In the battery case of a small drone, a soft lithium cell lies on the floor with its front end facing a fixed wall. The gap between them needs filling, so that the cell neither rattles nor strikes the wall in a crash.

With the floor under the wall's rear face as datum, the cell's end is nominally 1.2 mm behind the wall, and its length varies a little. The cell is 18 mm wide, 8 mm high and weighs 12 g. The wall is 5.2 mm high and wider than the cell. The cell's two leads pass forward just over the top of the wall, 2.4 mm to either side of the middle, and mustn't be pinched.

The piece is put in by hand before the cell and has to stay put meanwhile. One goes into each battery, 300,000 a year.

Soft foam suits a pouch cell, which a hard spacer could dent. I cut it from self-adhesive sheet with a steel-rule die. The adhesive holds it on the wall until the cell is in, and the tool costs little.

The sheet is 1.5 mm thick for a gap of 1.2 mm. It is squeezed by 0.3 mm at the nominal length, so a slightly short cell is still held and a long one still goes in.

At 12 × 5 mm it covers two thirds of the cell's width and spreads a blow over 60 mm². Its height stays just under the wall's 5.2 mm, which keeps it out of the way of the leads. The corners are rounded to 0.8 mm. It has no top or bottom and no left or right, so it can't be fitted upside down.

The part in FreeCAD (millimetres):

```python
"""Cell cushion. Foam between the cell and its stop; it takes up the cell's length, and the blow of a crash.

Drawn flat and unsqueezed, with the origin in the middle of the face toward the cell. In the case x runs across the cell and y points up;
the face at z = 1.5 sticks to the wall, with its middle 2.6 above the floor.
"""

import FreeCAD as App
import Part
from FreeCAD import Vector

CUSHION_SIZE = (12.0, 5.0, 1.5)
FOAM_CORNER = 0.8

cushion = Part.makeBox(*CUSHION_SIZE, Vector(-CUSHION_SIZE[0] / 2, -CUSHION_SIZE[1] / 2, 0))
upright = [e for e in cushion.Edges if e.BoundBox.ZLength > CUSHION_SIZE[2] / 2]

result = cushion.makeFillet(FOAM_CORNER, upright)
Part.show(result)
```
